The case round a pipette's head slides down to throw off the tips. Design the lid that closes it and receives the ejector's push. Heights are from the seam with the case.
- Case: 121.2 × 18.2 mm outside, corner radius 3 mm, wall 1.5 mm. Round the centre it bulges to a circle 28.2 mm across, with the same wall and open at the seam; the lid must meet this rim too. At each end, 61.3 mm from the centre, is a boss 6.4 mm across with a 1.9 mm pilot hole.
- Ejector foot: presses at a radius of 12.2 to 14 mm, on one side only, with up to 45 N. It rests 10.6 mm up, and the head may stand at any angle to it.
- A coupling nut, 22 mm across at its lower end, comes down through the middle to 10 mm; narrower parts continue below.
- Two return springs, 6.5 mm inside, push up against the lid at 2 mm, 36 mm either side of the centre. They must stay in place.
- Nothing may reach more than 1.5 mm below the seam.
- Wiped with 70% ethanol.

Because the head can turn, the foot may land anywhere on a circle, so the cap carries a full round collar. It is 28.2 mm across and 10.3 mm high, which leaves 0.3 mm under the resting foot. Its 23.8 mm bore clears the nut by 0.9 mm a side, with a wall of about 2 mm.

The cap is moulded in PC-ABS and opens in one direction, with the collar's bore formed by the core. The plate follows the case's outline and is 3.7 mm high with a 1.7 mm roof. A lip enters the case by 1.5 mm, with 0.2 mm of play a side, and lines up the seam. At each end a boss takes a 2.2 mm tapping screw in a counterbore, so the case can be opened again. Two hollow pegs, about 6 mm across and 2.8 mm long, hold the springs from inside; hollow, they leave no thick spot under the visible roof.

The model, in FreeCAD:

```python
"""Cap."""

import math

import FreeCAD as App
import Part
from FreeCAD import Vector

PITCH = 9
SCREW_HEAD = 4.6
SCREW_HOLE = 2.4
CASE_W = 121.2
CASE_T = 18.2
CASE_R = 3
CASE_WALL = 1.5
COLLAR_D = 28.2
COLLAR_H = 10.3
COLLAR_BORE = 23.8
BLEND = 0.6
LUG_X = 61.3
LUG_D = 6.4
CAP_H = 3.7
CAP_WALL = 1.7
CAP_LIP = 1.5
POCKET_X = 4 * PITCH
UP = Vector(0, 0, 1)


def outline(inset, z, shrink=0):
    """Rounded outline of the case at height z, drawn in by inset and then offset by shrink."""
    x = CASE_W / 2 - inset - shrink
    y = CASE_T / 2 - inset - shrink
    r = max(CASE_R - inset, 0.5) - shrink
    cx, cy = x - r, y - r
    return Part.Wire([
        Part.makeLine(Vector(x, -cy, z), Vector(x, cy, z)),
        Part.makeCircle(r, Vector(cx, cy, z), UP, 0, 90),
        Part.makeLine(Vector(cx, y, z), Vector(-cx, y, z)),
        Part.makeCircle(r, Vector(-cx, cy, z), UP, 90, 180),
        Part.makeLine(Vector(-x, cy, z), Vector(-x, -cy, z)),
        Part.makeCircle(r, Vector(-cx, -cy, z), UP, 180, 270),
        Part.makeLine(Vector(-cx, -y, z), Vector(cx, -y, z)),
        Part.makeCircle(r, Vector(cx, -cy, z), UP, 270, 360),
    ])


def drafted(inset, z_start, z_end, taper):
    """Solid on the case outline that narrows from z_start to z_end."""
    shrink = abs(z_end - z_start) * math.tan(math.radians(taper))
    return Part.makeLoft([outline(inset, z_start), outline(inset, z_end, shrink)], True, True)


ceiling = CAP_H - CAP_WALL

body = drafted(0, 0, CAP_H, 1)
body = body.makeFillet(1.8, [e for e in body.Edges if e.CenterOfMass.z > CAP_H - 0.001])

# collar, with its seam turned to the free side
collar = Part.makeCone(COLLAR_D / 2, COLLAR_D / 2 - 0.15, COLLAR_H)
collar = collar.rotated(Vector(0, 0, 0), UP, 90)
body = body.fuse(collar).removeSplitter()
joint = [
    e for e in body.Edges
    if 0.1 < e.CenterOfMass.z < CAP_H + 0.1
    and all(math.hypot(v.X, v.Y) < COLLAR_D / 2 + 0.01 for v in e.Vertexes)
]
body = body.makeFillet(BLEND, joint)
body = body.makeFillet(0.4, [e for e in body.Edges if e.CenterOfMass.z > COLLAR_H - 0.001])

# lip that enters the case
body = body.fuse(drafted(CASE_WALL + 0.2, 0, -CAP_LIP, 2)).removeSplitter()

# hollow on both sides of the collar
depth = CAP_LIP + ceiling
core_r = COLLAR_D / 2 - 0.1
core = Part.makeCone(core_r, core_r + depth * math.tan(math.radians(1)), depth, Vector(0, 0, -CAP_LIP))
core = core.rotated(Vector(0, 0, 0), UP, 90)
body = body.cut(drafted(CASE_WALL + 1.3, -CAP_LIP, ceiling, 1).cut(core))

bore = Part.makeCone(COLLAR_BORE / 2 + 0.15, COLLAR_BORE / 2, COLLAR_H + CAP_LIP, Vector(0, 0, -CAP_LIP))
body = body.cut(bore).removeSplitter()

for x in (LUG_X, -LUG_X):
    lug = Part.makeCone(LUG_D / 2 - 0.05, LUG_D / 2 - 0.15, CAP_H + 0.2, Vector(x, 0, 0))
    body = body.fuse(lug).removeSplitter()
    body = body.cut(Part.makeCylinder(SCREW_HOLE / 2, CAP_H + 3, Vector(x, 0, -2)))
    body = body.cut(Part.makeCylinder(SCREW_HEAD / 2 - 0.1, 3, Vector(x, 0, CAP_H + 0.2 - 2)))

# pegs for the stripper springs
for x in (POCKET_X, -POCKET_X):
    base = Vector(x, 0, ceiling - 2.8)
    peg = Part.makeCone(2.9, 3.1, 2.8, base).cut(Part.makeCone(1.9, 1.8, 2.8, base))
    body = body.fuse(peg)

result = body.removeSplitter()
Part.show(result)
```
